This plate is the backbone of a 70 g four-rotor racing craft. Measured from its centre, x forward, the motor axes stand at x ±39, y ±39 mm; each motor sits in a rubber holder with a 10.5 mm neck, a 16.4 mm collar resting on top and a key of 1.2 mm radius at the neck's edge, facing the centre. M2 posts stand at x ±14.25, y ±14.25. A camera seat reaches down with a tongue 9.1 mm across, with ball ends of 1.2 mm radius; it must click in at x 10.2, 12.3 and 14.4 and go no farther. Below hangs a 40 x 20 x 8 mm cell, in a rubber band whose strands come up at y ±19.8, either side of x 0. Landing pushes up with 47 N at each motor axis. Insulated leads rub along the plate, indoors and dry. We need 5,000 a year.

The landing force decides the section. Arms 9 mm wide and 1.5 mm thick, about 30 mm free, yield at 3.4 mm³ x 500 MPa / 30 mm = 56 N in 7075-T6, against 47 N. Beyond that they bend, where carbon laminate would snap. The plate is routed from sheet, which needs no tooling, and anodised to insulate it from the leads.

Each arm flares into a 16.4 mm eye, so the holder's collar is fully supported. A 1.3 mm radius notch takes its key with 0.1 mm play. Large radii, 7 and 12 mm, blend the arms into the body.

The camera slot has three pairs of hollows 9.0 mm across, which lightly squeeze the 9.1 mm tongue. The teeth between them leave 8.6 mm, and the slot's ends are the stops. Tabs 6.6 mm wide reach to y ±23 and hold the cell's band. Two windows of 20 x 9.5 mm save about 1.5 g.

The part in FreeCAD (millimetres):

```python
"""Bottom plate."""

import math
import FreeCAD as App
import Part
from FreeCAD import Vector

MOTOR_PITCH = 78
ARM_LENGTH = MOTOR_PITCH / math.sqrt(2)
ARM_ANGLES = (45, -45, -135, 135)  # front left, front right, rear right, rear left
PLATE = 1.5
DECK_Z = 19.5
DECK_TOP = DECK_Z + PLATE
BODY_X, BODY_Y = 19.5, 17.5
ARM_W = 9
SIDE_ROOT_R, END_ROOT_R = 12, 7
FLARE_AT, FLARE_R = 43, 25
EYE_D, EYE_BORE = 16.4, 10.5
EYE_KEY_R = 1.3
TAB_W, TAB_ROOT_R = 6.6, 1.2
TAB_X, TAB_Y = 23.8, 23
DECK_WINDOW, DECK_WINDOW_AT, DECK_WINDOW_R = (20, 9.5), (-3.5, 6.5), 3
POST_PITCH = 28.5
POST_H = 11
SCREW_HOLE = 2.2
ROOF_Z = DECK_TOP + POST_H
NOTCH_X = 10
CAMERA_TILT_MAX = 20
CAMERA_SETTINGS = 3
TONGUE_AT = (0.2, -12.3)
TONGUE_R = 1.2
RACK_W, RACK_PLAY, RACK_TOOTH = 9, 0.05, 0.2  # the toothed slot for the tongue in the bottom plate
POSTS = [(sx * POST_PITCH / 2, sy * POST_PITCH / 2) for sx, sy in ((1, 1), (1, -1), (-1, -1), (-1, 1))]
PIVOT = App.Placement(Vector(NOTCH_X, 0, ROOF_Z), App.Rotation())
UP = Vector(0, 0, 1)


def at(place, x=0, y=0, z=0):
    """A point of a placed piece, in the frame's coordinates."""
    return place.multVec(Vector(x, y, z))


def turned(corners, angle):
    """Corners (x, y, radius) turned about the z axis."""
    turn = App.Rotation(UP, angle)
    points = [(turn.multVec(Vector(x, y, 0)), r) for x, y, r in corners]
    return [(p.x, p.y, r) for p, r in points]


def rounded(corners):
    """A face through corners (x, y, radius); two sharp corners in a row are joined by the arc of a motor eye."""
    points = [Vector(x, y, 0) for x, y, r in corners]
    count = len(corners)
    edges, starts, ends = [], [], []
    arcs = []
    for i, corner in enumerate(points):
        r = corners[i][2]
        if not r:
            starts.append(corner)
            ends.append(corner)
            arcs.append(None)
            continue
        u = (points[i - 1] - corner).normalize()
        v = (points[(i + 1) % count] - corner).normalize()
        half = u.getAngle(v) / 2
        starts.append(corner + u * (r / math.tan(half)))
        ends.append(corner + v * (r / math.tan(half)))
        middle = corner + (u + v).normalize() * (r / math.sin(half) - r)
        arcs.append(Part.Arc(starts[i], middle, ends[i]).toShape())
    for i in range(count):
        j = (i + 1) % count
        if arcs[i]:
            edges.append(arcs[i])
        if arcs[i] is None and arcs[j] is None:
            tip = (points[i] + points[j]).normalize() * (ARM_LENGTH + EYE_D / 2)
            edges.append(Part.Arc(ends[i], tip, starts[j]).toShape())
        else:
            edges.append(Part.LineSegment(ends[i], starts[j]).toShape())
    return Part.Face(Part.Wire(edges))


def both_sides(corners):
    """The corners of one half, followed by their mirror images across the x axis."""
    return corners + [(x, -y, r) for x, y, r in reversed(corners) if y]


def deck_corners():
    """One arm with its two roots and the next tab, four times round."""
    half, eye = ARM_W / 2, EYE_D / 2
    reach = ARM_LENGTH - FLARE_AT
    flare = math.asin(eye / math.hypot(reach, half)) - math.atan2(half, reach)
    corners = []
    for k in range(4):
        before, after = ((BODY_X, END_ROOT_R), (BODY_Y, SIDE_ROOT_R))[:: -1 if k % 2 else 1]
        tab = TAB_X if k % 2 else TAB_Y
        arm = [(FLARE_AT, -half, FLARE_R), (ARM_LENGTH - eye * math.sin(flare), -eye * math.cos(flare), 0)]
        arm = turned(both_sides(arm), 45)
        quarter = [
            (before[0], TAB_W / 2, TAB_ROOT_R),
            (before[0], before[0] - half * math.sqrt(2), before[1]),
            *arm,
            (after[0] - half * math.sqrt(2), after[0], after[1]),
            (TAB_W / 2, after[0], TAB_ROOT_R),
            (TAB_W / 2, tab, TAB_W / 2 - 0.3),
            (-TAB_W / 2, tab, TAB_W / 2 - 0.3),
        ]
        corners += turned(quarter, 90 * k)
    return corners


def eye_bore():
    """The bore of a motor eye on the x axis, with its key on the inner side."""
    bore = EYE_BORE / 2
    dx = EYE_KEY_R**2 / EYE_BORE
    dy = math.sqrt(EYE_KEY_R**2 - dx**2)
    inner = ARM_LENGTH - bore
    left, right = Vector(inner + dx, dy, 0), Vector(inner + dx, -dy, 0)
    outline = Part.Wire([
        Part.Arc(right, Vector(ARM_LENGTH + bore, 0, 0), left).toShape(),
        Part.Arc(left, Vector(inner - EYE_KEY_R, 0, 0), right).toShape(),
    ])
    return Part.Face(outline).extrude(UP * PLATE)


def window(x, y):
    """A rounded window of the deck, centred on x, y."""
    dx, dy = DECK_WINDOW[0] / 2, DECK_WINDOW[1] / 2
    corners = [(x + sx * dx, y + sy * dy, DECK_WINDOW_R) for sx, sy in ((1, 1), (-1, 1), (-1, -1), (1, -1))]
    return rounded(corners).extrude(UP * PLATE)


def camera_rack():
    """A pair of hollows for each setting of the camera, with low teeth between them; the slot's ends are the stops."""
    stations = []
    for k in range(CAMERA_SETTINGS):
        tilt = App.Placement(Vector(), App.Rotation(Vector(0, 1, 0), -k * CAMERA_TILT_MAX / (CAMERA_SETTINGS - 1)))
        stations.append(at(PIVOT * tilt, TONGUE_AT[0], 0, TONGUE_AT[1]).x)
    r = TONGUE_R + RACK_PLAY
    y = RACK_W / 2 - r
    slots = []
    for x in stations:
        outline = Part.Wire([
            Part.LineSegment(Vector(x + r, -y, 0), Vector(x + r, y, 0)).toShape(),
            Part.Arc(Vector(x + r, y, 0), Vector(x, y + r, 0), Vector(x - r, y, 0)).toShape(),
            Part.LineSegment(Vector(x - r, y, 0), Vector(x - r, -y, 0)).toShape(),
            Part.Arc(Vector(x - r, -y, 0), Vector(x, -y - r, 0), Vector(x + r, -y, 0)).toShape(),
        ])
        slots.append(Part.Face(outline).extrude(UP * PLATE))
    width = RACK_W - 2 * RACK_TOOTH
    middle = Part.makeBox(stations[-1] - stations[0], width, PLATE, Vector(stations[0], -width / 2, 0))
    return middle.multiFuse(slots).removeSplitter()


plate = rounded(deck_corners()).extrude(UP * PLATE)
holes = [eye_bore().rotated(Vector(), UP, angle) for angle in ARM_ANGLES]
holes += [window(DECK_WINDOW_AT[0], side * DECK_WINDOW_AT[1]) for side in (1, -1)]
holes.append(camera_rack())
holes += [Part.makeCylinder(SCREW_HOLE / 2, PLATE, Vector(x, y, 0)) for x, y in POSTS]
for hole in holes:
    plate = plate.cut(hole)

result = plate.removeSplitter()
Part.show(result)
```
